A charging socket sits on top of a tall hollow tower in a pool cleaner's watertight box, and has to be clamped from inside. Its two leads are already soldered on and hang down the tower. Design what clamps it.

Datum: the underside of the panel at the top of the tower.
- Socket neck: M12 × 1, reaching 10 mm below the panel, with solder lugs 4.5 mm longer.
- Tower bore: 19.9 mm at the panel, widening evenly to 21.7 mm at its mouth, 87.5 mm down. Below the mouth about 30 mm are free.
- The clamp force squeezes one O-ring of 16 × 1.5 mm. Flats in the panel keep the socket from turning.
- An ordinary open spanner must do, without harming the leads.
- Dry air, up to about 45 °C; the clamp must not creep loose over the years.
- One per cleaner, 40,000 a year.

An ordinary nut would sit nearly 90 mm up a 20 mm hole, with two leads in the way of any tool. So the nut itself becomes the tool's extension: a sleeve 105.5 mm long that carries its hexagon out of the tower's mouth to the spanner.

The hexagon is 19 mm across flats and 9 mm high, and begins 9 mm below the mouth. The leads run down inside the sleeve, in a bore that widens from 11 to 12.9 mm, so turning it does not wind a tool round them.

Glass-filled PBT holds a clamp load with little creep, and moulds this length on one long pin. The taper that the pin needs also suits the tower: the outside narrows from 18.7 to 16.7 mm toward the panel and clears the bore all the way. The M12 × 1 thread is tapped afterwards, 12 mm deep. It takes the neck's full 10 mm and leaves 2.3 mm of wall.

The model, in CadQuery:

```python
"""Socket nut. A long nut, M12 x 1, with the socket's leads inside it. Its origin is the end of its hexagon."""

import math
import cadquery as cq

FINE_DRAFT = 0.6  # on deep walls, ribs and seats
PORT_STEM = 12
PORT_SEAT = 229.5
PORT_PANEL = 4
NUT_Z, NUT_FLATS, NUT_HEAD, NUT_THREAD = 120, 19, 9, 12  # its sleeve nut reaches down out of the tower to a spanner


def slope(degrees):
    return math.tan(math.radians(degrees))


def turned(points):
    """A round solid about z, from its half profile (r, z)."""
    return cq.Workplane("XZ").polyline(points).close().revolve(360, (0, 0), (0, 1))


top, root = PORT_SEAT - PORT_PANEL - NUT_Z, PORT_STEM - 1
thread_end = top - NUT_THREAD
bore_end = thread_end - 2

hexagon = (
    cq.Workplane("XY")
    .polygon(6, 2 * NUT_FLATS / math.sqrt(3))
    .workplane(offset=NUT_HEAD)
    .polygon(6, 2 * (NUT_FLATS - 0.2) / math.sqrt(3))
    .loft(ruled=True)
)

sleeve_r = (NUT_FLATS - 0.3) / 2
sleeve = turned([
    (0, NUT_HEAD),
    (sleeve_r, NUT_HEAD),
    (sleeve_r - (top - NUT_HEAD) * slope(FINE_DRAFT), top),
    (0, top),
])

bore = turned([
    (0, 0),
    (root / 2 + bore_end * slope(FINE_DRAFT), 0),
    (root / 2, bore_end),
    (root / 2, thread_end),
    (PORT_STEM / 2, thread_end),
    (PORT_STEM / 2, top),
    (0, top),
])

result = hexagon.union(sleeve).cut(bore)
```
